Job: the outer fairing on the left side of a cargo drone's body. It covers a flat ASA side wall that is cut out by large openings, and is bonded to it.

From the mid plane (x), the craft's middle (y, aft positive) and the floor (z):
- the wall's outer face is at x = 346;
- above the fairing, a cover strip with its inner face at x = 348.3 hides the joint; its lower edge runs roughly through (y -640, z 887), (-310, 1006) and (360, 1017);
- the chassis edge below is 344 out at z = 580, and should be hidden amidships;
- when the arms are folded, a motor stands alongside, so below z = 610 keep inside x = 400; elsewhere inside x = 550.

It sees air flow, sun, rain and careless hands, but no structural load. We build 120 craft a year, one such fairing on each.

An unloaded skin of this size is best formed from ASA sheet, which also grows with the ASA wall behind it. It is 1.2 mm thick and leaves the mould sideways, so every face slopes back toward the wall.

The body is a rounded haunch with a faceted wedge along it, reaching about 470 mm from the mid plane. The creases stiffen the thin sheet; the main outside edges are rounded to 6 mm. The scoop at the front is a matter of looks.

Two flanges lie on the wall. The upper one, with 0.1 mm of glue, takes 1.3 of the 2.3 mm under the cover strip. The lower one follows the hem, which dips to z = 533 amidships and hides the chassis edge. Both flanges' free edges are feathered 1 in 2, so that the bond doesn't start to peel there. At z = 610 the skin is still well inside the folded motor's limit.

The model, in build123d:

```python
"""Left shell."""

from functools import cache
from math import sqrt
from build123d import *

SHELL_T = 1.2
WALL_X = 346
SHELL_FLANGE, TOP_FLANGE_Y, HEM_FLANGE_Y = 12, (-585, 655), (-660, 635)  # a side shell is bonded by a flange along its top and one along its hem
GLUE = 0.1
CREASE_X = [(-900, 418, 0), (50, 420, 350), (900, 387, 0)]
CREASE_Z = [(-900, 792, 0), (25, 861, 300), (900, 916, 0)]
CHINE_X = [(-900, 438, 0), (104, 475, 150), (900, 411, 0)]
CHINE_Z = [(-900, 773, 0), (104, 843, 150), (900, 843, 0)]
HEM_Z = [(-900, 612, 0), (-498, 612, 45), (-220, 533, 45), (120, 533, 45), (487, 619, 45), (900, 644, 0)]
FOOT_Z = [(-900, 806, 0), (-640, 884, 80), (-310, 1012, 70), (900, 1020, 0)]
BULGE = [(-900, 4, 0), (-330, 32, 200), (900, 4, 0)]
CHINE_FRONT, CHINE_REAR, STERN_TIP, EDGE_R = (451, -537, 798), (418, 812, 843), (411, 830, 825), 6
CREASE_FRONT, CREASE_REAR, SHELL_TIP = (418, -561, 817), (393, 736, 906), (345, -858, 819)
HEM_FRONT, HEM_REAR, FOOT_REAR = (360, -675, 622), (352, 656, 635), (352, 672, 1022)
CHEEK = [(356, -695, 630), (376, -708, 765), (352, -830, 816)]


def along(line, y):
    """The value at y of a line of straight runs whose corners are blended by parabolas."""
    slopes = [(b[1] - a[1]) / (b[0] - a[0]) for a, b in zip(line, line[1:])]
    value = line[0][1] + slopes[0] * (y - line[0][0])
    for (corner, _, half), before, after in zip(line[1:], slopes, slopes[1:]):
        past = y - corner
        value += (after - before) * (past if past > half else max(past + half, 0) ** 2 / (4 * half))
    return value


def steps(start, end, count):
    return [start + (end - start) * k / count for k in range(count + 1)]


def bowed(a, b, bulge, count=4, span=(0, 1)):
    """Points of a parabola from a to b whose middle stands off the chord by the vector bulge."""
    return [Vector(a) + (Vector(b) - Vector(a)) * t + Vector(bulge) * 4 * t * (1 - t) for t in steps(*span, count)]


def lofted(rows, spans, close, wall, axis, out):
    """A solid through rows of points that lie across axis, less a wall. Each span of points is one edge, and close(row) gives
    the corners that shut a row. out says roughly which way the skin faces."""
    wires, axis = [], Vector(axis)
    for i, row in enumerate(rows):
        points = []
        for j, p in enumerate(row):
            run = rows[min(i + 1, len(rows) - 1)][j] - rows[max(i - 1, 0)][j]
            a, b = (run.cross(q).normalized() for q in (row[max(j, 1)] - row[max(j, 1) - 1], row[min(j + 1, len(row) - 1)] - row[min(j + 1, len(row) - 1) - 1]))
            middle = run.cross(row[-1] - row[0])
            shift = (a + b) * (-wall / (1 + a.dot(b))) * (1 if middle.dot(Vector(out)) > 0 else -1)
            points.append(p + shift - run * (shift.dot(axis) / run.dot(axis)))
        edges, first = [], 0
        for count in spans:
            some, first = points[first : first + count + 1], first + count
            edges.append(Edge.make_spline(some, parameters=steps(0, 1, count)) if count > 1 else Edge.make_line(*some))
        corners = [points[-1], *close(points), points[0]]
        wires.append(Wire(edges + [Edge.make_line(a, b) for a, b in zip(corners, corners[1:])]))
    return Solid.make_loft(wires)


def block(x, y, z):
    return Solid.make_box(x[1] - x[0], y[1] - y[0], z[1] - z[0], Plane((x[0], y[0], z[0])))


def outside(a, b, c, way, wall):
    """All that lies beyond the facet through a, b and c, on the side that way points to; the facet is set in by wall."""
    a, normal = Vector(a), (Vector(b) - Vector(a)).cross(Vector(c) - Vector(a)).normalized()
    normal *= 1 if normal.dot(Vector(way)) > 0 else -1
    return Solid.make_cylinder(2500, 2500, Plane(a - normal * wall, z_dir=normal))


def blended(body, radius, *points):
    """Rounds the edges that lie nearest to points."""
    return body.fillet(radius, [min(body.edges(), key=lambda edge: edge.distance_to(point)) for point in points])


@cache
def side_body(wall):
    """The left side's bulge: a lofted haunch, and a faceted wedge that runs along it."""
    haunch_rows, wedge_rows = [], []
    for y in steps(-900, 900, 45):
        crease, chine = Vector(along(CREASE_X, y), y, along(CREASE_Z, y)), Vector(along(CHINE_X, y), y, along(CHINE_Z, y))
        foot, hem, bulge = Vector(WALL_X, y, along(FOOT_Z, y)), Vector(WALL_X, y, along(HEM_Z, y) + SHELL_FLANGE), along(BULGE, y)
        haunch_rows.append(bowed(crease, foot, (bulge * 0.35, 0, bulge * 0.5), 5, (-0.1, 1.15)))
        wedge_rows.append([chine + (hem - chine) * 1.15, chine, chine + (crease - chine) * ((chine.X - WALL_X + 10) / (chine.X - crease.X))])
    inboard = lambda row: [Vector(315, p.Y, p.Z) for p in (row[-1], row[0])]
    cut = lambda a, b, c, way: outside(a, b, c, way, wall)
    back_to_wall = lambda a, b, way, flare: cut(a, b, Vector(WALL_X, a[1], a[2]) + Vector(way) * flare * (a[0] - WALL_X), way)
    between = lambda a, b: (Vector(a) + Vector(b)) / 2
    out, ahead, aft = (1, 0, 0), (0, -1, 0), (0, 1, 0)

    wedge = lofted(wedge_rows, [1, 1], inboard, wall, (0, 1, 0), out)
    wedge -= cut(CHINE_FRONT, CREASE_FRONT, HEM_FRONT, ahead)
    wedge -= back_to_wall(HEM_REAR, STERN_TIP, aft, 0.6)
    wedge -= back_to_wall(CREASE_REAR, CHINE_REAR, aft, 0.4)
    wedge = wedge.fillet(EDGE_R - wall, [edge for edge in wedge.edges() if edge.bounding_box().max.X > CREASE_REAR[0]])

    haunch = lofted(haunch_rows, [5], lambda row: [inboard(row)[0], Vector(315, row[0].Y, 560), Vector(row[0].X, row[0].Y, 560)], wall, (0, 1, 0), (1, 0, 1))
    haunch -= cut(CREASE_FRONT, SHELL_TIP, CHEEK[0], out)
    haunch -= back_to_wall(CREASE_REAR, FOOT_REAR, aft, 0.4)
    haunch = blended(haunch, EDGE_R - wall, between(CREASE_FRONT, SHELL_TIP), between(CREASE_REAR, FOOT_REAR))
    haunch -= cut((WALL_X, HEM_FRONT[1], 616 + SHELL_FLANGE), (WALL_X, 600, 700), (440, 0, 850), out)  # its underside lies within the wedge
    haunch -= cut((WALL_X, 520, 640), (WALL_X, 800, 870), (440, 700, 830), aft)
    haunch -= back_to_wall(CHEEK[0], CHEEK[1], ahead, 1.2) & back_to_wall(CHEEK[1], CHEEK[2], (0, -1, -1), 0.9)  # the cheek's scoop
    return haunch + wedge


def shell_flanges(wall):
    """The two flanges, less a wall. Each runs on a little under the bulge; its free edges are feathered 1 in 2, so that the bond doesn't peel."""
    def edge_at(line, ends, low, high, down):
        inset = 2 * (SHELL_T - down) + wall * sqrt(5)
        sides = [curve(lambda y: along(line, y) + rise, *(ends[0] + inset, ends[1] - inset)[::way]) for rise, way in ((low + inset, 1), (high - inset, -1))]
        return Plane.YZ.offset(WALL_X + GLUE + SHELL_T - down) * closed(*sides).outer_wire()
    flanges = ((FOOT_Z, TOP_FLANGE_Y, -10, SHELL_FLANGE), (HEM_Z, HEM_FLANGE_Y, 0, SHELL_FLANGE + 16))
    return [Solid.make_loft([edge_at(*flange, down) for down in (wall, 9)], ruled=True) for flange in flanges]


def curve(height, start, end):
    """A spline along Y in a sketch on Plane.YZ."""
    return Edge.make_spline([(y, height(y), 0) for y in steps(start, end, max(round(abs(end - start) / 30), 3))])


def closed(*runs):
    """A face from curves and points in turn, with straight lines between them."""
    ends = [(run @ 0, run @ 1) if isinstance(run, Edge) else (Vector(run), Vector(run)) for run in runs]
    lines = [Edge.make_line(a[1], b[0]) for a, b in zip(ends, ends[1:] + ends[:1]) if (a[1] - b[0]).length > 1e-4]
    face = Face(Wire([run for run in runs if isinstance(run, Edge)] + lines))
    return face if face.normal_at().Z > 0 else -face


with BuildPart() as shell:
    add(side_body(0))
    add(shell_flanges(0))
    add(block((WALL_X + GLUE, 500), (-950, 950), (450, 1100)), mode=Mode.INTERSECT)
    add(side_body(SHELL_T), mode=Mode.SUBTRACT)

result = shell.part
```
